We need the carrier for the small operating panel on a desktop soldering robot. It closes a window 96 x 22 mm in a flat 1.5 mm steel console face.

From the window's centre, x right and y up, it carries:
- a display 29 x 9.5 at (-30, 5);
- three program keys at y = -7, x = -42, -31 and -20;
- six jog keys at (2, 7), (26, 7), (14, 1.5), (2, -3), (26, -3) and (14, -8);
- two more keys at (40, 1.5) and (40, -8).

Each key is 9.5 x 8. The operator must see at a glance which keys belong to the display, and whether the panel is live. The flat face is 40 mm high at the window, and the next button's rim starts 82 mm to the right of centre. There are 15 mm free behind the sheet for the electronics. Flux and fingers reach the front. 300 a year.

The panel must seal a window, carry a display and eleven keys, and show their grouping. I buy it as a self-adhesive PET unit, since 300 a year doesn't justify tooling for a keypad of our own.

The front film is 104 x 30 x 0.8 mm. It laps the window by 4 mm on every side, which gives the adhesive a closed rim against flux and still fits the 40 mm face. The body behind it is 95 x 21 mm, 0.5 mm clear of the window all round, and 12 mm deep within the 15 mm available.

Two raised frames, 0.3 mm high and 0.8 mm wide, group the controls. The left one is 38 mm wide and encloses the display and its three keys. The right one is 59 mm wide and encloses the jog keys and the last two. A 2.5 mm lamp at (40, 9) shows that the panel is live, above the upper key of that column.

CAD program (CadQuery, mm):

```python
"""Keypad."""

import cadquery as cq

KEYPAD = (104, 30)
KEYPAD_WINDOW = (96, 22)
KEYPAD_FILM = 0.8


def oblong(x, width, z, height, radius):
    """A plate over the span x, centred on y = 0, with rounded corners."""
    return (
        cq.Workplane("XY", origin=((x[0] + x[1]) / 2, 0, z))
        .rect(x[1] - x[0], width)
        .extrude(height)
        .edges("|Z")
        .fillet(radius)
    )


part = oblong((-KEYPAD[0] / 2, KEYPAD[0] / 2), KEYPAD[1], 0, KEYPAD_FILM, 1)
part = part.union(
    cq.Workplane("XY").rect(KEYPAD_WINDOW[0] - 1, KEYPAD_WINDOW[1] - 1).extrude(-12)
)

for field in ((-50, -12), (-9, 50)):
    rim = oblong(field, 26, KEYPAD_FILM, 0.3, 4).cut(
        oblong((field[0] + 0.8, field[1] - 0.8), 24.4, KEYPAD_FILM, 0.3, 3.2)
    )
    part = part.union(rim)

part = part.union(
    cq.Workplane("XY", origin=(40, 9, KEYPAD_FILM)).circle(2.5 / 2).extrude(0.8)
)

result = part
```
